Between a turntable's spindle and the payload frame of an outdoor robot we need an adapter.

Measure from the turntable's axis. The spindle ends in a flat face, 80 mm in diameter. It has six M5 threads on a 40 mm circle, one M6 in the middle and one M6 33 mm forward. A fixed disc, 172 mm in diameter, lies 1 mm below that face, with a 95 mm rain seal in it.

Two steel rails, 30 mm wide and 20 mm high, lie across on top, 65 mm ahead of and behind the axis. Each is held from above by three M5 screws at 0 and ±50 mm.

The payload weighs 100 kg, with its centre 99 mm off the axis. In a hard stop one rail presses down with up to 1900 N. 20 pieces a year.

The adapter spreads two rails' load onto a small spindle. It also needs threads for six rail screws, since nothing can reach them from below: the disc is only 1 mm away. So it is 10 mm plate, which gives an M5 thread two diameters of length.

A rail loads it 25 mm outside the spindle's face. 1900 × 25 = 47,500 Nmm over a section 152 mm wide (2540 mm³) is 19 MPa, so 6061-T6 is ample and steel would only add weight.

The outline is the disc's own 172 mm circle, which keeps direct rain off the seal. Two flats cut it to 160 mm, flush with the rails' outer edges.

The holes are 5.5 mm for the ring of screws and 6.6 mm for the two M6. The forward one also lets the plate go on in one position only. Plate and holes are plain: laser-cut, drilled, tapped, coated.

CAD program (build123d, mm):

```python
"""Top plate."""

import math
from build123d import *

SIDES = (-1, 1)
CLEAR = {3: 3.4, 4: 4.5, 5: 5.5, 6: 6.6, 8: 9}


def sin(degrees):
    return math.sin(math.radians(degrees))


def cos(degrees):
    return math.cos(math.radians(degrees))


def ring(diameter, count, start=0):
    """Points on a bolt circle."""
    return [(diameter / 2 * cos(start + 360 * k / count), diameter / 2 * sin(start + 360 * k / count)) for k in range(count)]


DISC_D = 172
PLATE_T = 10
PLATE_HALF = 80
PLATE_SCREWS, PLATE_LOCK = ring(40, 6), [(0, 0), (0, 33)]
RAIL_Y = 65
RAIL_SCREW_XS = (-50, 0, 50)
RAIL_SCREWS = [(x, e * RAIL_Y) for e in SIDES for x in RAIL_SCREW_XS]
DOWN = (Align.CENTER, Align.CENTER, Align.MAX)


def holes(plane, points, diameter, depth):
    with Locations(plane), Locations(*points):
        Cylinder(diameter / 2, depth, align=DOWN, mode=Mode.SUBTRACT)


def top(z):
    return Plane.XY.offset(z)


with BuildPart() as part:
    with BuildSketch():
        Circle(DISC_D / 2)
        Rectangle(2 * DISC_D, 2 * PLATE_HALF, mode=Mode.INTERSECT)
    extrude(amount=PLATE_T)
    holes(top(PLATE_T), PLATE_SCREWS, CLEAR[5], PLATE_T)
    holes(top(PLATE_T), PLATE_LOCK, CLEAR[6], PLATE_T)
    holes(top(PLATE_T), RAIL_SCREWS, 5, PLATE_T)

result = part.part
```
